A safety scanner lies under the player's edge of a game board and guards the plane between player and board. It needs a mount on the floor.

- The scanner weighs 520 g. Its back is 80 mm square and must stand upright, facing away from the player, with its centre 43 mm above the floor.
- Two M4 threads in the back, 50 mm apart, level with that centre.
- The board's underside is 86 mm above the floor. Its legs leave 155 mm between them.
- The scanner's weight acts about 50 mm in front of its back.
- Fixed to the floor by two M6 anchors, reached from above while the board, which stands loose, is lifted away.
- The scanner's aim must not shift in use.
- Indoors. Five a year.

The scanner wants one upright face and one on the floor, which is an angle: cut by laser from 3 mm DC01, bent once and zinc plated. Neither cut nor bend needs a special tool for five pieces.

Both faces are 80 mm wide, like the scanner's back, and pass easily between the board's legs. The upright ends 58 mm above the floor, 15 mm over the scanner's screws and well below the board. Its two 4.5 mm holes sit 43 mm up.

The floor leg runs back under the board, away from the player's feet. Its anchor holes are 6.6 mm, 50 mm apart and 40 mm behind the upright, where a key has room. The scanner's weight tips the bracket forward about the foot of the bend with 5.1 N × 56 mm, about 0.29 N m, which over 37 mm asks only 8 N of the anchors. Free corners are rounded to 5 mm.

The part in FreeCAD (millimetres):

```python
"""Scanner bracket."""

import math
import FreeCAD as App
import Part
from FreeCAD import Vector

CLEAR = {3: 3.4, 4: 4.5, 5: 5.5, 6: 6.6, 8: 9}

SCANNER_HOLES = [(25, 0), (-25, 0)]
SCANNER_W = 80
CURTAIN_Z = 43
CURTAIN_T = 3
CURTAIN_ANCHORS = [(40, 25), (40, -25)]

half, t, leg, top = SCANNER_W / 2, CURTAIN_T, CURTAIN_ANCHORS[0][0] + 15, CURTAIN_Z + 15


def line(a, b):
    """A straight edge between two (x, z) points at the -y side."""
    return Part.LineSegment(Vector(a[0], -half, a[1]), Vector(b[0], -half, b[1])).toShape()


def bend(a, r, b):
    """A quarter round of the bend, from a to b, about (t, 2 * t)."""
    d = r * math.sqrt(0.5)
    return Part.Arc(
        Vector(a[0], -half, a[1]),
        Vector(t - d, -half, 2 * t - d),
        Vector(b[0], -half, b[1]),
    ).toShape()


profile = Part.Wire([
    line((t, 0), (leg, 0)),
    line((leg, 0), (leg, t)),
    line((leg, t), (t, t)),
    bend((t, t), t, (0, 2 * t)),  # inside radius of one thickness
    line((0, 2 * t), (0, top)),
    line((0, top), (-t, top)),
    line((-t, top), (-t, 2 * t)),
    bend((-t, 2 * t), 2 * t, (t, 0)),
])
piece = Part.Face(profile).extrude(Vector(0, SCANNER_W, 0))

# round the free corners of the leg and the flange
corners = [
    e for e in piece.Edges
    if abs(abs(e.CenterOfMass.y) - half) < 0.01
    and (e.CenterOfMass.x > leg - 0.01 or e.CenterOfMass.z > top - 0.01)
]
piece = piece.makeFillet(5, corners)

holes = [Part.makeCylinder(CLEAR[6] / 2, t, Vector(x, y, 0)) for x, y in CURTAIN_ANCHORS]
holes += [
    Part.makeCylinder(CLEAR[4] / 2, t, Vector(-t, u, CURTAIN_Z + v), Vector(1, 0, 0))
    for u, v in SCANNER_HOLES
]

result = piece.cut(holes)
Part.show(result)
```
